Each driven wheel of a garden robot sits on a hub that slides on to a keyed shaft. Design the piece that holds the hub on and keeps the key from creeping out.

Datum is the shaft's end, outward positive. The shaft is 12 mm across and tapped M4, 12 deep. The hub's bore, 12.02, runs on to +18 and ends in a flat face 19 across. A 4 mm keyway runs right through it. The key is 4 mm high, ends at -0.5 and spans radius 3.5 to 7.5. Your piece must press the hub inward against a shim and a bearing ring, not bottom on the shaft. The wheel, bore 20.2, is already bolted to the hub, so your piece has to go in through that bore.

The side load on a slope is up to 36 N. Wet grass gets in here. We need 20 a year.

A flanged plug does both jobs with one M4 screw. It is turned from 6061-T6 bar and anodised black against the wet.

The flange is 19 mm across and 3 thick. It covers the hub's flat face and still passes through the wheel's 20.2 bore, so it can go in last.

The pilot is 11.8 mm across, an easy fit in the 12.02 bore, and 17 long. It ends 1 mm short of the shaft, so all the screw's clamping goes into the hub. The key can move only 1.5 mm before it meets the pilot, whose end face, 5.4 mm in radius, covers 1.9 of the key's 4 mm height. A 0.5 mm chamfer leads it in. The 4.2 mm bore closes round the screw.

The part in FreeCAD (millimetres):

```python
"""Hub cap. z = 0 is the flange's outer face, 21 mm outside the shaft's end; z points inward, towards the shaft."""

import FreeCAD as App
import Part
from FreeCAD import Vector

CAP_D, CAP_T, CAP_PILOT_D, CAP_PILOT_L = 19, 3, 11.8, 17  # the pilot keeps the key in
LEAD_IN = 0.5
CLOSE = {4: 4.2, 5: 5.2}  # bores close round a screw
shank_d = CAP_PILOT_D
shank = CAP_PILOT_L
flange_d = CAP_D
flange = CAP_T
bore = CLOSE[4]
edge = LEAD_IN

bush = Part.makeCylinder(flange_d / 2, flange)
bush = bush.fuse(Part.makeCylinder(shank_d / 2, flange + shank)).removeSplitter()
tip = [e for e in bush.Edges if abs(e.CenterOfMass.z - (flange + shank)) < 1e-4]
bush = bush.makeChamfer(edge, tip)
bush = bush.cut(Part.makeCylinder(bore / 2, flange + shank + 2, Vector(0, 0, -1)))

result = bush
Part.show(result)
```
